- Holds the left dovetail rail of a removable head and fixes the head's sideways position.
- Datum: middle plane (x to the left), mount plate's front face (y forward), locked head's top face (z up).
- Stainless rail: 11 mm high, 115 mm long. Its outer flank leans outward at 60° to the horizontal and would meet its top at x = 71 mm. At both ends the flank is drawn in, by 5 mm over the last 15 mm. At the end that enters first, the top slopes down 3 mm at 30°. The head's top face reaches 10 mm ahead of that end.
- Locked, the rail's top and flank must bear without play.
- The carrying arm's underside is at z = 17 mm, x = 51 to 78, y = 0 to 115 mm. It has M4 threads at x = 58, y = 25.5 and 89.5 mm, and 4 mm dowels at x = 61, y = 15.5 and 99.5 mm, which reach down to z = 12 mm.
- The lock pushes the rail outward with 500 N.
- The user slides the head in from the front by hand, up to 3 mm too high.
- 150 a year; wiped with ethanol.

Two faces do the work: a roof at z = 11 mm that the rail is lifted against, and a 60° flank that it is pushed against. The flank is cut to the rail's nominal line, without play, so the head returns to the same place each time.

The lip below the roof is 7 mm thick at its root. The 500 N sideways make 500 / cos 30° = 577 N on the flank, 7.5 mm from the root's middle. The rail bears only on the 85 mm between its drawn-in ends: 577 x 7.5 / (85 x 7² / 6) = 6.2 MPa.

Nothing may stand out of the roof, as the rail slides along it. The screws' heads are sunk 0.3 mm into it and the dowels end 1 mm inside. The lip stays 1 mm clear of the head's top. At the mouth its underside rises 3 mm at 30° and leads a high head down to 1 mm above its place; the rail's sloped end does the rest.

The profile is milled from 6061-T6 bar. Hard anodising resists the steel rail's rubbing.

CAD program (CadQuery, mm):

```python
"""Channel.

x and z are the brief's. y = 0 is the middle of the length, 57.5 mm forward of the mount plate's front face.
"""

from math import radians, tan
import cadquery as cq

BOTH = (-1, 1)
CLEARANCE = {3: 3.4, 4: 4.5, 5: 5.5, 6: 6.6}
SLIP = 0.02
MOUNT_Y, CHEEK_X, CHEEK_Y, CHEEK_Z = (35, 48), (51, 78), -80, (311, 370)
DOVETAIL_X = (45, 71)
DOVETAIL_H = 11
DOVETAIL_ANGLE = 60
RAIL_HALF = (MOUNT_Y[0] - CHEEK_Y) / 2
RAMP_H = 3
RAMP_ANGLE = 30
KEY_AT = (61, 42)
HEAD_Z = 117
HEAD_H = 177

SCREW_D = 4
SCREW_AT = (58, 32)
SUNK = 0.3
DOWEL_D = 4


def flank(z):
    """Where a head rail's flank lies, so far above its foot."""
    return DOVETAIL_X[1] - (DOVETAIL_H - z) / tan(radians(DOVETAIL_ANGLE))


def ramp(end, z, side):
    """What a lead-in takes off a dovetail's end, at its upper or lower side."""
    return (
        cq.Workplane("YZ")
        .polyline([
            (end * RAIL_HALF, z),
            (end * (RAIL_HALF - RAMP_H / tan(radians(RAMP_ANGLE))), z),
            (end * RAIL_HALF, z - side * RAMP_H),
        ])
        .close()
        .extrude(CHEEK_X[1], both=True)
    )


mouth = 1
play = 0

dovetail = (
    cq.Workplane("XZ")
    .polyline([(0, 0), (flank(0) + play, 0), (flank(DOVETAIL_H) + play, DOVETAIL_H), (0, DOVETAIL_H)])
    .close()
    .extrude(RAIL_HALF, both=True)
)

piece = (
    cq.Workplane("XY", origin=(CHEEK_X[0], 0, 1))
    .box(CHEEK_X[1] - CHEEK_X[0], 2 * RAIL_HALF, CHEEK_Z[0] - HEAD_Z - HEAD_H - 1, centered=(False, True, False))
    .cut(dovetail)
    .cut(ramp(mouth, 1, -1))
)

# The screws and dowels go in from the channel's roof, which looks down: local x is along Y, local y along X
roof = cq.Workplane("YX", origin=(0, 0, DOVETAIL_H))
piece = (
    piece.copyWorkplane(roof)
    .pushPoints([(s * SCREW_AT[1], SCREW_AT[0]) for s in BOTH])
    .cskHole(CLEARANCE[SCREW_D], 2 * (1.12 * SCREW_D + SUNK), 90)
)
piece = (
    piece.copyWorkplane(roof)
    .pushPoints([(s * KEY_AT[1], KEY_AT[0]) for s in BOTH])
    .hole(DOWEL_D + SLIP)
)

result = piece
```
